This is the first of three stacked links in a robot's folding arm. It hangs from the elbow gear, contains a timing belt and carries the next pivot. Take its upper face as z = 0 and the elbow axis as x = 0.

The gear's output ring, with a 43.2 mm bore and M3 threads on a 54 mm circle, faces down at z = +7. Its 25 mm shaft needs a 25 x 32 x 4 seal, and the joint to the ring a 45 x 1.5 O-ring. The fixed elbow housing starts at z = +2; it has a 65 mm hole below the gear, and a groove at 50 mm radius in which a 6 mm pin on the link ends the elbow's travel of 93.85°. A fixed post steadied by a 17 x 26 x 5 bearing passes through, with an encoder reader on two M2 screws, 43 mm apart, at z = −5.

At x = 123 a hollow post hangs by a 45.96 mm flange on six M3 screws on a 35 mm circle, seated at z = −10. The 9 mm belt runs at z = −19.5 round tensioners on M4 screws at (79.5, −22) and (79.5, 32). The next link starts at z = −39.5. Loads are 11.3 N m of drive and about 21 N m of hanging moment; 150 a year.

Belt, pulleys and cable must lie inside, and the fitter needs them open from below. The link is therefore an upturned tub, pocket-milled from 6061-T6, 37.5 mm deep, with 3 mm walls and a rebate for a 2 mm lid. That leaves 2 mm to the next link.

Both pivot seats are bored in the first set-up, and the boss on top is then cut true to the near one, which keeps the 123 mm distance and their parallelism.

A 63 mm boss rises to the gear's face, and its 43.16 mm spigot centres the link. Eight M3 screws take the drive: 11.3 / 0.027 / 8 = 52 N each. The post's bearing floats in a 26.02 mm bore, so the gear alone sets the link's height.

The roof is 3.5 mm thick between the pivots, but 10 mm at the far post, whose flange needs threads 5.5 mm deep. One side bulges to 67.5 mm to make room for the left tensioner. A 6 mm hole at 50 mm radius takes the pin that ends the elbow's travel.

The model, in CadQuery:

```python
"""First link."""

import math
import cadquery as cq

ELBOW_FOLD = 93.85
PITCH = {2: 0.4, 2.5: 0.45, 3: 0.5, 4: 0.7}
CLEAR = {3: 3.4}
BEARINGS = {6803: (17, 26, 5)}
LEAD_IN, PILOT_PLAY = 0.4, 0.04
FLOATING = {number: round(d + 0.02, 2) for number, (_, d, _) in BEARINGS.items()}  # G7 housings, in which an outer ring slides
BASE_D = 178
GEAR_OUT_PCD = 54
GEAR_CUP_D = 43
GEAR_RING = 20
GEAR_LENGTH = 24
GEAR_OUT_D = 64
WAVE_SHAFT = 25
READER_PCD = 43
NOSE_SEAL = (WAVE_SHAFT, 32, 4)
BOSS_RING = (45, 1.5, 1.15)
ELBOW_SEAT = 9
SHORT_LINK = 123
LINK_T = 37.5
LINK_GAP = 2
END_R = 38.5
EDGE_R = 1.5
ELBOW_R, BULGE = 60, (80, 35.5, 32)
WALL = 3
ROOF = 3.5
RIM = 1.6
LID_T = 2
LID_SCREW_IN = 6.5
LID_BOSS_R = 3.2
CUTTER_R = 4.2
NEAR_DECK = 5
FAR_DECK = 11
POST_SEAT = 10
POST_FLANGE_D = 46
POST_PCD = 35
BELT_STRETCH = 0.4
IDLER_TEETH = 22
IDLER_BOSS_Z = -14
THROW = 3.5
COUPLING = (60, 30, 480, (76, -22), 76)
STOP_R = 50
STOP_D = 6
CENTRE = ((0, 0),)
LID_Z = LID_T - LINK_T
ELBOW_DRIVE_Z = ELBOW_SEAT + GEAR_RING
BOSS_Z = ELBOW_DRIVE_Z - GEAR_LENGTH + LINK_GAP


def polar(radius, angle, about=(0, 0)):
    return about[0] + radius * math.cos(math.radians(angle)), about[1] + radius * math.sin(math.radians(angle))


def bolt_circle(pcd, count, start=0, about=(0, 0)):
    return [polar(pcd / 2, start + 360 * k / count, about) for k in range(count)]


def pitch_r(teeth, pitch):
    return teeth * pitch / (2 * math.pi)


def normals(circles):
    """The outward direction, in degrees, of the tangent from each circle (x, y, r) to the next; anticlockwise."""
    found = []
    for a, b in zip(circles, [*circles[1:], circles[0]]):
        lean = max(-1, min(1, (a[2] - b[2]) / math.dist(a[:2], b[:2])))
        found.append(math.degrees(math.atan2(b[1] - a[1], b[0] - a[0]) - math.acos(lean)))
    return found


def wraps(circles):
    """For each circle: itself, where the outline arrives on it, how far it turns there, and the straight to the next."""
    out = normals(circles)
    for k, circle in enumerate(circles):
        after = circles[(k + 1) % len(circles)]
        turn = (out[k] - out[k - 1]) % 360
        yield circle, out[k - 1], turn, (polar(circle[2], out[k], circle), polar(after[2], out[k], after))


def girth(circles):
    return sum(math.radians(turn) * circle[2] + math.dist(*straight) for circle, _, turn, straight in wraps(circles))


def solve(gives, wanted, low, high):
    """The size between low and high at which a rising function gives the wanted value, to 0.01 mm."""
    while high - low > 0.001:
        middle = (low + high) / 2
        low, high = (middle, high) if gives(middle) < wanted else (low, middle)
    return round(low, 2)


def belt_wheels(out):
    """The wheels (x, y, teeth) of the link's belt, anticlockwise, with the left tensioner this far off the link's middle."""
    near, far, _, right, left = COUPLING
    return [(0, 0, near), (*right, IDLER_TEETH), (SHORT_LINK, 0, far), (left, out, IDLER_TEETH)]


def pitch_circles(out):
    return [(x, y, pitch_r(teeth, 5)) for x, y, teeth in belt_wheels(out)]


def idler_out():
    near, far, length, _, left = COUPLING
    touching = pitch_r(near + (far - near) * left / SHORT_LINK - IDLER_TEETH, 5)
    return solve(lambda out: girth(pitch_circles(out)), length + BELT_STRETCH, touching + 2, 60)


def idlers_at():
    return [wheel[:2] for wheel in belt_wheels(idler_out())[1::2]]


SPLINE_HOLES = bolt_circle(GEAR_OUT_PCD, 16, 22.5)
GEAR_OUT_HOLES = SPLINE_HOLES[::2]  # every second hole carries the torque five times over
READER_HOLES = bolt_circle(READER_PCD, 2, 90)
STOP_PIN = polar(STOP_R, 180 + ELBOW_FOLD / 2)
POST_HOLES = bolt_circle(POST_PCD, 6, 30)


def outline(circles, inset=0.0):
    """The sketch inside a band drawn round the circles."""
    steps = list(wraps([(x, y, r - inset) for x, y, r in circles]))
    path = cq.Workplane("XY").moveTo(*polar(steps[0][0][2], steps[0][1], steps[0][0]))
    for circle, start, turn, (leave, arrive) in steps:
        path = path.threePointArc(polar(circle[2], start + turn / 2, circle), leave).lineTo(*arrive)
    return cq.Sketch().face(path.close().val())


def between(sketch, x0, x1):
    """The part of the sketch from x0 to x1."""
    return sketch.copy().push([((x0 + x1) / 2, 0)]).rect(x1 - x0, 2 * BASE_D, mode="i")


def milled(sketch, radius=CUTTER_R):
    """A pocket as a cutter of this radius leaves it."""
    pocket = cq.Sketch()
    for face in sketch:
        for path in face.outerWire().offset2D(-radius):
            for wire in path.offset2D(radius):
                pocket = pocket.face(wire)
    return pocket


def slab(sketch, z0, z1):
    return cq.Workplane("XY", origin=(0, 0, z0)).placeSketch(sketch).extrude(z1 - z0)


def disc(d, z0, z1, at=CENTRE):
    return cq.Workplane("XY", origin=(0, 0, z0)).pushPoints(at).circle(d / 2).extrude(z1 - z0)


def tapped(d, face, depth, at=CENTRE):
    """A blind thread upwards from the face, over a drilled hole two pitches deeper."""
    return disc(d, face, face + depth, at).union(disc(d - PITCH[d], face, face + depth + 2 * PITCH[d], at))


def seat(d, face, floor, at=(0, 0)):
    """A fitting bore with its lead-in."""
    way = cq.Vector(0, 0, math.copysign(1, floor - face))
    lead_in = cq.Solid.makeCone(d / 2 + LEAD_IN, d / 2, LEAD_IN, cq.Vector(*at, face), way)
    return disc(d, face, floor, [at]).union(lead_in)


def lid_screws(plan):
    """On the straight flanks by share of their length, then at the near tip; all clear of the belt and of the stretched arm."""
    flanks = [step[3] for step in wraps([(x, y, r - LID_SCREW_IN) for x, y, r in plan])]
    along = [tuple(round(a + (b - a) * share, 1) for a, b in zip(*flank)) for flank, share in zip(flanks, (0.03, 0.55, 0.9))]
    return [*along, (LID_SCREW_IN - plan[0][2], 0)]


plan, far = [(0, 0, ELBOW_R), (SHORT_LINK, 0, END_R), BULGE], (SHORT_LINK, 0)
studs = [(x + THROW, y) for x, y in idlers_at()]
screws = lid_screws(plan)

# a boss round each screw, joined to the nearest wall
room = outline(plan, WALL)
for screw, angle in zip(screws, [*normals(plan), 180]):
    room = room.push([polar(LID_SCREW_IN / 2, angle, screw)]).slot(LID_SCREW_IN, 2 * LID_BOSS_R, angle, mode="s")
near_deck, far_deck = 33, far[0] - POST_FLANGE_D / 2 - 3

part = slab(outline(plan), 0, -LINK_T)
part = part.faces(">Z").edges().fillet(EDGE_R)
part = part.faces("<Z").edges().chamfer(0.5)
part = (
    part.cut(slab(outline(plan, RIM), LID_Z, -LINK_T))
    .cut(slab(milled(room), -FAR_DECK, LID_Z))
    .cut(slab(milled(between(room, -BASE_D, far_deck)), -NEAR_DECK, -FAR_DECK))
    .cut(slab(milled(between(room, near_deck, far_deck)), -ROOF, -NEAR_DECK))
    .union(disc(16, -ROOF, IDLER_BOSS_Z, studs))
    .cut(tapped(4, IDLER_BOSS_Z, 8, studs))
    .cut(seat(POST_FLANGE_D, -FAR_DECK, -POST_SEAT, far))
    .cut(tapped(3, -POST_SEAT, 5.5, [(far[0] + x, y) for x, y in POST_HOLES]))
)
cable_way = cq.Workplane("XY", origin=(far[0] - 16, 0, -FAR_DECK)).slot2D(36 + 9, 9).extrude(FAR_DECK - ROOF)  # cable way to the post
part = part.cut(cable_way).cut(tapped(2.5, LID_Z, 5.5, screws))

spigot, face = GEAR_CUP_D + 0.2 - PILOT_PLAY, BOSS_Z
boss = (
    cq.Workplane("XZ")
    .polyline([
        (0, 0), (ELBOW_R - 2, 0), (ELBOW_R - 2, 1), (GEAR_OUT_D / 2 - 0.5, 1), (GEAR_OUT_D / 2 - 0.5, face), (spigot / 2, face),
        (spigot / 2, face + 1.5 - LEAD_IN), (spigot / 2 - LEAD_IN, face + 1.5), (0, face + 1.5),
    ])
    .close()
    .revolve(360, (0, 0, 0), (0, 1, 0))
)
ring = (
    cq.Workplane("XY", origin=(0, 0, face))
    .circle(BOSS_RING[0] / 2 + BOSS_RING[1])
    .circle(spigot / 2)
    .extrude(-BOSS_RING[2])
)
part = (
    part.union(boss)
    .cut(seat(NOSE_SEAL[1], face + 1.5, face + 1.5 - NOSE_SEAL[2]))
    .cut(ring)
    .cut(seat(FLOATING[6803], -NEAR_DECK, face))  # the gearbox alone sets the link's height
    .cut(tapped(2, -NEAR_DECK, 4.5, READER_HOLES))
    .cut(disc(CLEAR[3], -NEAR_DECK, face, GEAR_OUT_HOLES))
    .cut(disc(STOP_D, -NEAR_DECK, 1, [STOP_PIN]))
)

result = part
```
